The last link of a 5 kg robot arm: tools bolt to its front, and it houses a small circuit board. Depths count from the front face.

- Front: ISO 9409-1-50-4-M6 (63 mm pilot, 31.5 mm recess, four M6 on 50 mm, 6 mm pin).
- Back: seats at 34.5 mm depth on a ring of 80 mm outside and 66 mm bore, with six M3 threads on 71 mm. That bore is only 2 mm deep; behind it the ring narrows to 54 mm.
- Board: 60 mm across, three M2.5 screws on 53.5 mm, reached from the back. Its parts and leads need 14 mm of depth within 47 mm diameter.
- Six lamps near the board's edge light a clear ring, 76.6 x 80 x 4.9 mm, lying against the back ring.
- From the side: one M12 x 1 socket and two M8 x 0.75 buttons.
- Load: 28 N m in any direction.
- Outside diameter 80 mm. 200 a year.

The standard face, the back pilot and the board's room share one axis, so I turn the flange from 6061 bar and mill the side features afterwards.

The board seats at 27 mm depth, over a 47 mm pocket 14.5 mm deep. A 6.5 mm floor remains behind the standard recess. The M6 threads are 8.5 mm long, and their core holes stop 2.4 mm short of the pocket's level.

Six M3 screws enter from the front, in counterbores outside the 63 mm pilot, so the flange comes off as soon as the tool is away. At 28 N m the most loaded one takes 4 x 28 / (6 x 0.071) = 263 N.

Socket and buttons sit on flat spot faces, each midway between two screws, where the wall is 15 mm thick. Six 10 mm wide slots lead the lamps' light to the clear ring, which lies round a 76.5 mm neck and carries no screw force.

The part in FreeCAD (millimetres):

```python
"""Tool flange."""

import math
import FreeCAD as App
import Part
from FreeCAD import Vector

FLANGE_REACH = 100
SLIP = 0.04  # comes off a pilot's diameter
LEAD = 0.5  # lead-in chamfer
PITCH = {2: 0.4, 2.5: 0.45, 3: 0.5, 4: 0.7, 5: 0.8, 6: 1, 8: 1.25, 10: 1.5}
CLEAR = {2: 2.4, 2.5: 2.9, 3: 3.4, 4: 4.5, 5: 5.5, 6: 6.6, 8: 9, 10: 11}
SMALL_D, SMALL_MID = 80, 53
SPIGOT_LENGTH = 1.5
MARK = 2  # zero mark's diameter
TOOL_RING, LIGHT_RING, LIGHT_BORE, TOOL_CIRCLE = 12.5, 5, 76.6, 71
TOOL_LENGTH = FLANGE_REACH - SMALL_MID
ISO_PILOT, ISO_STEP, ISO_CIRCLE, ISO_RECESS, ISO_DEPTH, ISO_PIN = 63, 7, 50, 31.5, 6, 6  # ISO 9409-1-50-4-M6
TOOL_PILOT, TOOL_BOARD, TOOL_BOARD_Z, TOOL_BOARD_CIRCLE, TOOL_ROOM, TOOL_FLOOR = 66, 60, -27, 53.5, 47, -12.5
M12_ANGLE, SIDE_Z, SIDE_FACE = 45, -19, 38.5
BUTTON_ANGLES, SIDE_THREAD, WINDOW_WIDTH = (165, 285), 9, 10
UP = Vector(0, 0, 1)
DOWN = Vector(0, 0, -1)


def polar(r, angle, z=0):
    return Vector(r * math.cos(math.radians(angle)), r * math.sin(math.radians(angle)), z)


def section(*corners):
    """Half section of a round piece, from corners (diameter, z). A corner's third number chamfers it."""
    points = [Vector(c[0] / 2, 0, c[1]) for c in corners]
    profile = []
    for k, corner in enumerate(corners):
        point = points[k]
        if len(corner) == 3:
            for neighbour in (points[k - 1], points[(k + 1) % len(points)]):
                profile.append(point + (neighbour - point).normalize() * corner[2])
        else:
            profile.append(point)
    return Part.Face(Part.makePolygon(profile + [profile[0]]))


def drilled(d, depth, at, direction=DOWN):
    return Part.makeCylinder(d / 2, depth, at, direction)


def tapped(m, depth, at, direction=DOWN):
    """A blind thread, with the core hole below it."""
    return [drilled(m, depth, at, direction),
            drilled(m - PITCH[m], depth + 1.6 * PITCH[m], at, direction)]


def circle_of(d, count, start=0.0, z=0.0):
    return [polar(d / 2, start + 360 * k / count, z) for k in range(count)]


def side_port(d, core, face_d, angle):
    """A threaded hole through the side wall, with a flat face around it."""
    at, outward = polar(SIDE_FACE, angle, SIDE_Z), polar(1, angle)
    return [drilled(d, SIDE_THREAD, at, -outward),
            drilled(core, 20, at, -outward),
            Part.makeCylinder(face_d / 2, 3, at, outward)]


LIGHT_Z = TOOL_RING - TOOL_LENGTH
TOOL_SCREW_Z = LIGHT_Z + 20


def tool_screws(z):
    return circle_of(TOOL_CIRCLE, 6, M12_ANGLE + 30, z)


neck, pilot, back = LIGHT_BORE - 0.1, TOOL_PILOT - SLIP, LIGHT_Z - SPIGOT_LENGTH
profile = section((0, -ISO_DEPTH), (ISO_RECESS, -ISO_DEPTH), (ISO_RECESS, 0, LEAD), (ISO_PILOT, 0, LEAD), (ISO_PILOT, -ISO_STEP), (SMALL_D, -ISO_STEP, LEAD), (SMALL_D, LIGHT_Z + LIGHT_RING, 0.3),
                  (neck, LIGHT_Z + LIGHT_RING), (neck, LIGHT_Z, 0.3), (pilot, LIGHT_Z), (pilot, back, 0.3), (TOOL_BOARD + 1, back), (TOOL_BOARD + 1, TOOL_BOARD_Z),
                  (TOOL_ROOM, TOOL_BOARD_Z), (TOOL_ROOM, TOOL_FLOOR), (0, TOOL_FLOOR))
flange = profile.revolve(Vector(0, 0, 0), UP, 360)

cuts = []
for at in circle_of(ISO_CIRCLE, 4, 45):
    cuts += tapped(6, 8.5, at)
cuts.append(drilled(ISO_PIN + 0.02, 7, Vector(ISO_CIRCLE / 2, 0, 0)))
for at in tool_screws(-ISO_STEP):
    cuts.append(drilled(6, -ISO_STEP - TOOL_SCREW_Z, at))
    cuts.append(drilled(CLEAR[3], TOOL_LENGTH, at))
# from the lamps to the light ring
window = Part.makeBox(14, WINDOW_WIDTH, 8, Vector(TOOL_CIRCLE / 2 - 7, -WINDOW_WIDTH / 2, LIGHT_Z + LIGHT_RING - 0.5 - 8))
for k in range(6):
    cuts.append(window.rotated(Vector(0, 0, 0), UP, M12_ANGLE + 60 * k))
for at in circle_of(TOOL_BOARD_CIRCLE, 3, M12_ANGLE + 90, TOOL_BOARD_Z):
    cuts += tapped(2.5, 5.5, at, UP)
cuts += side_port(12, 11, 16, M12_ANGLE)  # M12 x 1
for angle in BUTTON_ANGLES:  # M8 x 0.75
    cuts += side_port(8, 7.3, 11, angle)
cuts.append(drilled(MARK, 0.4, Vector(SMALL_D / 2, 0, SIDE_Z), Vector(-1, 0, 0)))

for tool in cuts:
    flange = flange.cut(tool)

result = flange.removeSplitter()
Part.show(result)
```
